Each nacelle of a drone hangs on the wing's spars and carries a lifting rotor at either end; a pair of these side members joins them, 120 a year in all. From the centre of the 20 mm square spar, which leans 3° nose-up, the 10 mm rear tube lies 97 mm aft and 6 mm down. The rotors' axes are 254 mm ahead and 342 mm aft, and lift 42 N and 36 N in hover. Their frames stand 192 to 186 mm ahead and 274 to 280 mm aft. The rotor units slide past above +8 mm outside the stretch from 131 mm ahead to 219 mm aft, and above +13.5 mm within it. The battery tray lies at +18 mm, and the nacelle's floor about 18 mm down at mid-length. Leads with plugs cross 42 mm aft. Plates with hot electronics touch the inner face 10 mm down.

Beside the spar, the front rotor's 42 N x 254 mm makes 10.7 N m, so each of the pair bears 5.3 N m. A flat web on edge suits this, cut by laser from 1.5 mm 7075. Aluminium also draws heat from the electronics' plates.

The member runs 472 mm, from the outer face of one frame to that of the other. Its lower edge follows the nacelle's floor, to be as deep as the room allows: about 31 mm in the middle. The upper edge drops by 10 mm toward both ends, below the path of the rotor units.

The spar's opening is the weakest place, with about 2.4 mm of metal above it and 7 mm below. Over a lever of 26 mm, 5.3 N m makes 205 N, or about 57 MPa in the upper strip. The alloy yields near 480 MPa.

Both spar openings leave 0.15 mm all round. Of five slots, 24 x 13 mm, one lets the leads cross.

The model, in CadQuery:

```python
"""Longeron. A pair carries the rotors' lift from the frames of both tilt units to spar and rear tube; drawn flat, x aft and y up, with the square spar's centre at x = 108.1, y = 256.9"""

import math
import cadquery as cq

GLUE = 0.1  # bond line
SHELL = 1.3
WING_Z = 257
INCIDENCE = 3
KEEL_HALF = 24
SPAR_Y = 108
SPAR_Z = 5.6
SPAR = 20
TUBE_Y = 205
TUBE_Z = 4.5
TUBE_D = 10
CABLE_Y = 150
NACELLE = (
    (-258, 17, 278, 312, 2), (-230, 24.5, 269, 321, 2.1), (-190, 31, 258, 333, 2.2), (-146, 35, 247, 342, 2.3),
    (-80, 41, 238, 352, 2.6), (0, 44, 234, 359, 3), (100, 45, 234, 361, 3), (200, 44, 234, 358, 3), (300, 41, 236, 350, 3),
    (385, 37.5, 241, 339, 2.6), (450, 35, 247, 331, 2.3), (500, 31, 254, 323, 2.2), (535, 26, 262, 316, 2.1), (562, 18, 271, 307, 2))
FRONT, REAR = (-1, -146), (1, 450)  # way: -1 ahead, 1 aft; y: the rotor unit's pivot
KEEL_TOP = 270
LONGERON, LONGERON_END, LONGERON_RAMP, LONGERON_SLOT, LONGERON_SLOTS = 1.5, 260, 40, (24, 13), (36, 68, CABLE_Y, 181, 278)
LINK = 84
SERVO_CASE = (40.4, 20)
SERVO_AXIS = 10.1
SERVO_PITCH = 49.5
BLOCK_THICK = 8
BLOCK_YS = [-LINK + SERVO_AXIS - SERVO_CASE[0] / 2 + way * SERVO_PITCH / 2 for way in (1, -1)]
UNIT_BACK = BLOCK_YS[1] - BLOCK_THICK / 2
GUIDE_Y, FRAME_THICK = -65, 6


def spaced(start, stop, step):
    count = max(math.ceil(abs(stop - start) / step), 2)
    return [start + (stop - start) * k / count for k in range(count + 1)]


def blend(rows, at):
    """The rows' values at a place, on curves that pass through them and never overshoot."""
    k = min(max(sum(row[0] <= at for row in rows) - 1, 0), len(rows) - 2)
    step = rows[k + 1][0] - rows[k][0]
    t = (at - rows[k][0]) / step
    values = []
    for column in range(1, len(rows[0])):
        rates = [(b[column] - a[column]) / (b[0] - a[0]) for a, b in zip(rows, rows[1:])]
        slopes = [rates[0], *(2 * p * q / (p + q) if p * q > 0 else 0 for p, q in zip(rates, rates[1:])), rates[-1]]
        values.append((1 + 2 * t) * (1 - t) ** 2 * rows[k][column] + t * t * (3 - 2 * t) * rows[k + 1][column]
                      + t * (1 - t) * step * ((1 - t) * slopes[k] - t * slopes[k + 1]))
    return values


def pod_sizes(rows, y, inset):
    """Half width, half height, widest line and belly fullness, that far under the skin."""
    half, low, high, belly = blend(rows, y)
    side, under, over, _ = [inset * math.hypot(1, (b - a) / 2) for a, b in zip(blend(rows, y - 1), blend(rows, y + 1))]
    return half - side, (high - over - low - under) / 2, (high - over + low + under) / 2, belly


def bay_wall(end):
    way, y = end
    return y + way * UNIT_BACK


front, back = (y + way * (GUIDE_Y + FRAME_THICK / 2) for way, y in (FRONT, REAR))
level = bay_wall(FRONT) + 2, bay_wall(REAR) - 2
wing = cq.Workplane("XY", origin=(0, WING_Z, 0)).transformed(rotate=(0, 0, -INCIDENCE))


def belly(y):
    half, tall, mid, power = pod_sizes(NACELLE, y, SHELL + 2 * GLUE)
    return y, mid - tall * (1 - (KEEL_HALF / half) ** power) ** (1 / power)


spar = (
    wing.moveTo(SPAR_Y, SPAR_Z)
    .rect(SPAR + 3 * GLUE, SPAR + 3 * GLUE)
    .extrude(LONGERON)
    .edges("|Z")
    .fillet(3 * GLUE)
)
tube = wing.moveTo(TUBE_Y, TUBE_Z).circle(TUBE_D / 2 + 1.5 * GLUE).extrude(LONGERON)

longeron = (
    cq.Workplane("XY")
    .spline([belly(y) for y in spaced(front, back, 12)])
    .lineTo(back, LONGERON_END)
    .lineTo(level[1], LONGERON_END)
    .lineTo(level[1] - LONGERON_RAMP, KEEL_TOP)
    .lineTo(level[0] + LONGERON_RAMP, KEEL_TOP)
    .lineTo(level[0], LONGERON_END)
    .lineTo(front, LONGERON_END)
    .close()
    .extrude(LONGERON)
    .cut(spar)
    .cut(tube)
    .pushPoints([(y, WING_Z - 1) for y in LONGERON_SLOTS])
    .slot2D(*LONGERON_SLOT)
    .cutThruAll()
)

result = longeron
```
